The visible front half of a home robot's barrel must hide its frame and take knocks from door frames: 14 kg at 0.5 m/s, about 1.8 J. With heights from the ground and plan sizes from the robot's axis (front at −y), the outer skin follows one arc of 1,280 mm radius, 187.5 mm out at a height of 290, and runs from a gap above the skirt at 150 up to 640, where an outlet rim of 137.4 mm radius lies inside it; a rear half meets it at y = 0. Posts at (±112, −119) offer screw holes for 3.5 mm screws at heights of 194 and 384, driven from behind, and a curved trim panel 44 mm high and 1.5 mm thick sits flush at a height of 587.5, spanning 51.5° each way, with lights and a camera behind its middle 105 mm. Make 20,000 a year, without paint.

No paint and a large, visible, double-curved skin point to ABS, moulded in its final colour. A wall of 3 mm takes the knocks and lets the plastic flow over the full height. The mould opens along y, so a half barrel comes off its core without slides.

No screw may show. Four bosses, about 23 mm long, reach in from the wall to the posts and take screws from behind. They are 7.4 mm across at the tip, with a 2.7 mm pilot. At the foot a boss is 7.9 mm across and its hole 2.5, so its wall is 2.7 mm thick, 90% of the shell's 3 mm, where about 60%, or 1.8 mm, is the usual limit; on a plain foot, sink marks would show on the unpainted skin. So each foot has a groove round it in the shell's inner face, 1 mm deep and 2 mm wide. The groove alone isn't enough: the shell slants 38° across the boss, and a hole with a flat end would leave a lump about 5 mm thick. The hole therefore runs 1 mm into the wall too, and its end follows the skin. The thickest spot is then 3.3 mm, the same as at the foot of a 1.8 mm rib, and 2 mm of wall remains under groove and hole.

The trim panel lies in a recess 1.7 mm deep with a 0.5 mm gap all round. Behind it a window of 110 × 39.5 mm lets lights and camera through, and the wide land at each end takes adhesive tape. In a recess only as deep as the panel is thick, the panel would stand proud by the tape's 0.2 mm, so the recess is deeper by that much. It is so all over, not just under the tape, so that no rim holds the panel off the adhesive; 1.3 mm of wall is left behind it.

At the top the shell flares into a small lip, about 0.5 mm clear of the outlet rim. Rim and lip overlap in height, so neither has to end exactly level with the other. Half of the 0.5 mm seam is taken off this half.

The model, in CadQuery:

```python
"""Front shell."""

import math
import cadquery as cq

BELLY_R, BELLY_Z, SKIN_ARC = 187.5, 290, 1280  # skirt and barrel lie on one arc
WAIST_Z = 150
RIM_Z = 632
TOP_Z = 640
LIP_R, LIP_Z = 141.3, 638  # above RIM_Z the barrel flares into a lip
SHELL = 3
FOOT_WALL = 2  # what is left of the shell round and under the bosses' feet, against sink marks
SEAM = 0.5
DRAFT = 0.6
PANEL_Z, PANEL_H, PANEL_ANGLE, PANEL_T, TAPE_T = 587.5, 44, 51.5, 1.5, 0.2
FRONT_POST = (112, -119)
SHELL_SCREW_ZS = (194, 384)
PILOT = {2.2: 1.75, 2.9: 2.3, 3.5: 2.8}  # holes for thread-forming screws
SIDES = (1, -1)


def sin(angle):
    return math.sin(math.radians(angle))


def cos(angle):
    return math.cos(math.radians(angle))


def skin(z, inset=0):
    """The body's radius at height z, inset under its surface."""
    return BELLY_R - SKIN_ARC + math.sqrt((SKIN_ARC - inset) ** 2 - (z - BELLY_Z) ** 2)


def skin_arc(z0, z1, inset=0):
    return [(skin(z, inset), z) for z in (z0, (z0 + z1) / 2, z1)]


def turned(spot, *points):
    """The solid that an outline of (radius, y) sweeps about an axis along y through the spot (x, z)."""
    x, z = spot
    return cq.Workplane("XY", origin=(x, 0, z)).polyline(points).close().revolve(360, (0, 0), (0, 1))


def peg(spot, d, root, tip, draft=0):
    """A pin of diameter d at its tip, which grows toward its root by the draft."""
    grow = abs(tip - root) * math.tan(math.radians(draft))
    return turned(spot, (0, root), (d / 2 + grow, root), (d / 2, tip), (0, tip))


def bore(spot, d, mouth, floor, lead=0.5, draft=0):
    """A seat with a lead-in at the mouth; d holds at half its depth."""
    way, r, lean = math.copysign(1, mouth - floor), d / 2, abs(mouth - floor) / 2 * math.tan(math.radians(draft))
    wide = r + lean + lead
    return turned(
        spot,
        (0, mouth + way / 10),
        (wide, mouth + way / 10),
        (wide, mouth),
        (r + lean, mouth - lead * way),
        (r - lean, floor),
        (0, floor),
    )


def body_of(z0, z1, inset=0):
    """The skin as a solid."""
    start, middle, end = skin_arc(z0, z1, inset)
    return (
        cq.Workplane("XZ")
        .moveTo(0, z0)
        .lineTo(*start)
        .threePointArc(middle, end)
        .lineTo(0, z1)
        .close()
        .revolve(360, (0, 0), (0, 1))
    )


BARREL_Z, LIP_LAND = (WAIST_Z + SEAM, TOP_Z), LIP_R - 1.8


def front_barrel():
    """The front half of the barrel, with its flared lip."""
    low, neck, root = BARREL_Z[0], skin(RIM_Z), (LIP_R - 0.1, LIP_Z - 0.6)
    outer, inner = skin_arc(low, RIM_Z), skin_arc(RIM_Z, low + 0.03, SHELL)
    shell = (
        cq.Workplane("XZ")
        .moveTo(skin(low) - 0.8, low)
        .lineTo(*outer[0])
        .threePointArc(outer[1], outer[2])
        .threePointArc((neck - 0.3, (RIM_Z + root[1]) / 2), root)
        .threePointArc((LIP_R - 0.3, TOP_Z - 0.8), (LIP_LAND + 0.4, TOP_Z))
        .lineTo(LIP_LAND - 0.4, TOP_Z)
        .lineTo(skin(RIM_Z, SHELL), TOP_Z - 0.6)
        .lineTo(*inner[0])
        .threePointArc(inner[1], inner[2])
        .close()
        .revolve(180, (0, 0), (0, -1))
    )
    return shell.cut(cq.Workplane("XY").box(400, SEAM, TOP_Z, centered=(True, True, False)))


def inner_y(x, z, inset=SHELL):
    return math.sqrt(skin(z, inset) ** 2 - x * x)


def panel_prism(near, far, grow=0):
    """The front panel's edge, a slot wrapped round the skin, drawn out along -y."""
    half, r = PANEL_H / 2 + grow, skin(PANEL_Z)
    end = PANEL_ANGLE - math.degrees(PANEL_H / 2 / r)

    def spot(angle, rise):
        z = PANEL_Z + rise
        return (skin(z) * sin(angle), z)

    def nose(s):
        return [spot(s * (end + math.degrees(half * cos(a) / r)), s * half * sin(a)) for a in range(-90, 91, 15)]

    def edge(s):
        return [spot(s * end * k / 4, s * half) for k in range(4, -5, -1)]

    return (
        cq.Workplane("XZ", origin=(0, -near, 0))
        .spline(nose(1))
        .spline(edge(1))
        .spline(nose(-1))
        .spline(edge(-1))
        .close()
        .extrude(far - near)
    )


part = front_barrel()
part = part.cut(panel_prism(60, 170, SEAM).cut(body_of(PANEL_Z - 40, PANEL_Z + 40, PANEL_T + TAPE_T)))
part = part.cut(
    cq.Workplane("XZ", origin=(0, -120, PANEL_Z - 0.4))
    .rect(110, PANEL_H - 4.5)
    .extrude(50)
    .edges("|Y")
    .fillet(3)
)

inside, room = [body_of(*BARREL_Z, inset) for inset in (1.5, FOOT_WALL)]
for z in SHELL_SCREW_ZS:
    floor = -inner_y(FRONT_POST[0] - 1.4, z, FOOT_WALL)
    for s in SIDES:
        spot = (s * FRONT_POST[0], z)
        part = part.cut(peg(spot, 11.5, FRONT_POST[1], -160, DRAFT).intersect(room))  # the boss leaves a groove 2 wide of it
        part = part.union(peg(spot, 7.4, -160, FRONT_POST[1], DRAFT).intersect(inside))
        part = part.cut(bore(spot, PILOT[3.5] - 0.1, FRONT_POST[1], floor, 0.3, DRAFT).intersect(room))

result = part
```
